- Function: lift one corner of a 74 g ducted drone; turns clockwise seen from above.
- Datum: the motor's flat top face, 7 mm across, z = 0 on its axis.
- Shaft: plain, ground, 1.5 mm, standing 4.5 mm above the face. The pilot must be able to pull the propeller off and press on a new one.
- Guard ring: inner radius 27.2 mm at z -0.5, 27.5 mm at z 3.5.
- Struts below rise to z -1.1 at radius 25.4 mm and z 1.1 at radius 26.7 mm. Keep at least 1.5 mm from ring and struts.
- Duty: 0.8 N of thrust and about 5 N mm of torque at up to 50,000 rpm, 5 to 35 °C.
- Two per craft, 40,000 a year.

Grip on a plain shaft settles the hub. A plain bore 0.05 mm tight would strain polycarbonate by 3.3%, close to yield. I mould a 1.8 mm bore with three ribs, 0.08 mm tight over their tips, that crush instead. They grip over 2.9 mm. I estimate 47 N to pull it off when new and 25 N after creep, both to be tested. A countersunk mouth leads the shaft in.

The two blades reach 49.9 mm across, about 2.4 mm from the ring. Pitch is 38 mm over the outer part and falls toward the hub. At full pitch the 6.7 mm chord at radius 4.5 mm would stand 9 mm high on a 5 mm hub.

Injection moulding suits 40,000 a year, with the parting along the blade edges. The blades are 1.05 mm thick, the least we mould in this material, and thicker at the root. The leading edge is round and the trailing edge bevels to 0.3 mm, so no feather edge has to fill.

The model, in CadQuery:

```python
"""Propeller CW. Hand 1 turns anticlockwise as seen from above, hand -1 clockwise."""

import cadquery as cq
from math import pi, sqrt

BELL_TOP = 7.5
SHAFT_D, SHAFT_TOP = 1.5, 12
HUB_D, HUB_H = 7, SHAFT_TOP - BELL_TOP + 0.5  # its top, where the sprue is cut off, stands clear of the length that grips
HUB_BORE, HUB_MOUTH = 1.8, 3  # moulded on a ground and fluted pin, and countersunk from below
RIBS, RIB_R, RIB_TIGHT = 3, 0.2, 0.08  # crush ribs in the bore, so much tight on the plain shaft's diameter: they yield and spare the hub
PITCH, BLADE_Z, CAMBER = 38, 2.2, 0.05
BLADE_T = 1.05
NOSE_L, BEVEL_L, BLADE_EDGE = 0.4, 1, 0.3  # a round leading edge, as a share of the thickness, and a trailing edge bevelled to a land
BLADE = [  # radius, leading edge, trailing edge, share of the pitch, thickening at the root. The middles lie level, so the blade's pull doesn't bend it.
    (2, 2.5, -2.6, 0.08, 1.5), (4.5, 3.2, -3.5, 0.24, 0.6), (7.5, 4.0, -4.4, 0.5, 0.15), (11, 4.3, -4.6, 0.72, 0),
    (14.5, 4.1, -4.0, 0.9, 0), (18, 3.6, -2.7, 1, 0), (21.5, 2.8, -1.9, 1, 0), (24.9, 1.5, -1.8, 1, 0)]


def blade_line(row, side=0):
    """A blade's section from its leading to its trailing edge: its cambered middle, or with side 1 its back and with -1 its face."""
    r, lead, trail, pitch, thicker = row
    chord, slope = lead - trail, pitch * PITCH / (2 * pi * r)
    thick = (BLADE_T + thicker) * sqrt(1 + slope**2)
    nose = NOSE_L * thick
    stations = (0, 0), (nose, thick), ((chord + nose - BEVEL_L) / 2, thick), (chord - BEVEL_L, thick), (chord, BLADE_EDGE + thicker)
    return [(lead - s, BLADE_Z + slope * (chord / 2 - s) + 4 * CAMBER * s * (1 - s / chord) + side * t / 2) for s, t in stations]


def hub_bore():
    """The section of a propeller's bore, with its ribs."""
    return (
        cq.Sketch()
        .circle(HUB_BORE / 2)
        .parray((SHAFT_D - RIB_TIGHT) / 2 + RIB_R, 0, 360, RIBS)
        .circle(RIB_R, mode="s")
    )


hand = -1

sections = []
for row in BLADE:
    back, face = ([(hand * y, z) for y, z in blade_line(row, side)] for side in (1, -1))
    sections.append(
        cq.Workplane("YZ", origin=(row[0], 0, 0))
        .moveTo(*face[1])
        .threePointArc(back[0], back[1])
        .spline(back[2:4], includeCurrent=True)
        .lineTo(*back[4])
        .lineTo(*face[4])
        .lineTo(*face[3])
        .spline(face[2:0:-1], includeCurrent=True)
        .close()
        .val()
    )
blade = cq.Workplane(obj=cq.Solid.makeLoft(sections))

hub = (
    cq.Workplane("XZ")
    .polyline([(HUB_MOUTH / 2, 0), (HUB_D / 2 - 0.05, 0), (HUB_D / 2, 3.2), (HUB_D / 2 - 0.5, HUB_H), (0, HUB_H), (0, HUB_MOUTH)])
    .close()
    .revolve(360, (0, 0, 0), (0, 1, 0))
)

bore = cq.Workplane("XY").placeSketch(hub_bore()).extrude(HUB_H)

pocket_section = (  # four pockets, shallow for their thin walls
    cq.Sketch()
    .circle(2.45)
    .circle(1.45, mode="s")
    .rect(HUB_D, 0.8, angle=30, mode="s")
    .rect(HUB_D, 0.8, angle=120, mode="s")
)
pockets = cq.Workplane("XY", origin=(0, 0, HUB_H)).placeSketch(pocket_section).extrude(-0.5)

propeller = (
    blade
    .union(blade.rotate((0, 0, 0), (0, 0, 1), 180))
    .union(hub)
    .cut(bore)
    .cut(pockets)
)

result = propeller
```
